The lifting mast of a pallet stacker is bolted to the front of the chassis. Something must carry its weight, so that the bolts only clamp and the fitter can set the mast down before driving them.

- The mast's cross tie is 25 mm thick and lies flat against the chassis bulkhead. Its lower edge must rest 735 mm above the floor.
- The tie ends 3 mm short of the chassis side wall, and its lower corner has a 6 mm radius.
- The support may join both the bulkhead's front face and the side wall's inner face, which meet at a right angle. Both are steel.
- A ram's tube stands 44 mm in front of the bulkhead. Don't touch it.
- Each support carries 12 kN downwards, shock included.
- Indoor use; 300 a year.

The tie needs a level shelf in the corner between bulkhead and side wall, and nothing more. A plain block, laser-cut from 25 mm S355 plate and welded in, does it with no machining.

The plate's thickness equals the tie's, so the tie bears over its full depth and the ram keeps 19 mm of air. The block is 52 mm wide and reaches the side wall, so it can be welded on two faces. Between the rounded corners, 40 × 25 mm of the tie rests on it: 12,000 / 1,000 = 12 MPa.

The load acts 12.5 mm off the bulkhead and tries to peel the block away. The top must stay free of weld, which would hold the tie off its seat. So fillets run up the block's free end on the bulkhead, up its front edge on the side wall, and along the bottom. With a 4 mm throat and 34 mm between the rounded corners, the two upright ones alone see 12,000 × 12.5 / (2 × 4 × 34² / 6) = 97 MPa in bending and 12,000 / (2 × 4 × 34) = 44 MPa in shear, together √(97² + 44²) = 107 MPa. Fillets on S355 bear about 240 MPa. The corners are rounded by 3 mm.

The part in OpenSCAD (millimetres):

```openscad
// Mast ledge. x runs along the bulkhead, y is up and z goes through the thickness. The shelf is at y = 0, which is 735 above the floor.

$fn = 96;

TIE_T = 25;
MAST_LEDGE = [52, 40];  // the upper tie stands on two of them
radius = 3;

linear_extrude(TIE_T)
    translate([-MAST_LEDGE[0] / 2, -MAST_LEDGE[1]])
        offset(r = radius)
            offset(delta = -radius)
                square(MAST_LEDGE);
```
